- Upright side wall of a floor robot's welded frame. It carries one wheel drive and two links of the brush deck.
- Datum: y forward from a cross-line, z up from the floor.
- Drive: axle at y −20, z 120; four M8 screws at ±38 mm in y and z; round pilot of 50 mm. It comes in from below, shaft and pilot already sticking out.
- Links: two M8 shoulder screws at y 140, z 145 and 200; up to 1,100 N each.
- Base plate: top at z 136, under the wall behind y −78. On the robot's right side only, a wing of it meets the inner face at y 36 to 96.
- Tank pad: underside at z 239, y −214 to −130. Shelf: underside at z 388, forward of y −45. Front panel: rear face at y 174, from z 262 up.
- Battery cables: on the robot's right side only, two of 8 mm pass through the wall, at y 100, z 342 and at y 120, z 317.
- The wheel carries 1,500 N, 40 mm outboard.
- Wet surroundings; hands reach in during service. 300 a year.

The wall ties four fixed neighbours together in one plane, so I cut it as a flat 6 mm sheet of S235 and let its edges meet the base plate, pad, shelf and panel for welding.

The drive has to rise into place with its pilot projecting. A round hole would block it, so the pilot gets a 50.3 mm slot, open at the foot and closed at the axle's height. Four 9 mm holes take the screws.

The wheel's overhang gives 1,500 N × 40 mm = 60 Nm. Suppose all of it went up to the shelf. The wall there is 219 mm wide less a 90 mm window, and the stress is 6 × 60,000 / (129 × 6²) = 78 MPa, a third of yield. The window therefore costs nothing that matters. It lets the two battery cables through, at least 9 mm clear of its edge, and saves weight.

The two link threads are tapped after welding, in line with those of the opposite wall, so that weld distortion doesn't make the links bind. The outline and large openings are brushed to 0.3 mm for the fitter's hands.

The model, in CadQuery:

```python
"""Cheek. Carries a gearmotor, which enters its slot from below, and two deck links."""

import cadquery as cq

SIDES = (-1, 1)
EDGE_BREAK = 0.3  # a radius brushed onto long sheets that a hand meets
CLEAR = {3: 3.4, 4: 4.5, 5: 5.5, 6: 6.6, 8: 9, 10: 11}  # ISO 273, medium
TANK_FOOT = 244
AXLE_Y = -20
WHEEL_R = 120
GEARBOX_BOLT, GEARBOX_PILOT = 38, 50
BASE_Z = 128
BASE_T = 8
PLATE_T = 6
BASE_TOP = BASE_Z + BASE_T
SHELF_Z = 388
SHELF_REAR = -45
PANEL_Y = 174
PAD_T = 5
DECK_PIVOT_Y = 140
DECK_PIVOT_Z = (145, 200)


def holes(d, points):
    """Cutters for round holes through the sheet."""
    return cq.Workplane("YZ").pushPoints(points).circle(d / 2).extrude(PLATE_T, both=True)


def outline(points):
    """A sheet with its outline through the points, a corner rounded by its point's third number."""
    sheet = cq.Workplane("YZ").polyline([p[:2] for p in points]).close().extrude(PLATE_T / 2, both=True)
    for p in points:
        if len(p) > 2:
            sheet = sheet.edges(cq.selectors.NearestToPointSelector((0, p[0], p[1]))).fillet(p[2])
    return sheet


GEARBOX_REAR, CHEEK_FOOT = AXLE_Y - 58, WHEEL_R - 53

pad = TANK_FOOT - PAD_T
slot = (
    cq.Workplane("YZ", origin=(0, AXLE_Y, WHEEL_R - 40))
    .slot2D(80 + GEARBOX_PILOT + 0.3, GEARBOX_PILOT + 0.3, 90)
    .extrude(PLATE_T, both=True)
)
window = (
    cq.Workplane("YZ", origin=(0, 95, 310))
    .rect(90, 90)
    .extrude(PLATE_T, both=True)
    .edges("|X")
    .fillet(15)
)

cheek = outline([
    (-215, BASE_TOP),
    (GEARBOX_REAR, BASE_TOP),
    (GEARBOX_REAR, CHEEK_FOOT, 6),
    (AXLE_Y + 58, CHEEK_FOOT, 6),
    (90, 126, 10),
    (PANEL_Y, 126, 6),
    (PANEL_Y, SHELF_Z),
    (SHELF_REAR, SHELF_Z),
    (SHELF_REAR, pad, 4),
    (-215, pad),
])
cheek = cheek.cut(slot).cut(window)

# Round the outline and the cut-outs on both faces, but not the screw holes
cheek = cheek.faces("<X or >X").edges().fillet(EDGE_BREAK)

cheek = cheek.cut(holes(CLEAR[8], [(AXLE_Y + s * GEARBOX_BOLT, WHEEL_R + k * GEARBOX_BOLT) for s in SIDES for k in SIDES]))
cheek = cheek.cut(holes(8, [(DECK_PIVOT_Y, z) for z in DECK_PIVOT_Z]))

result = cheek
```
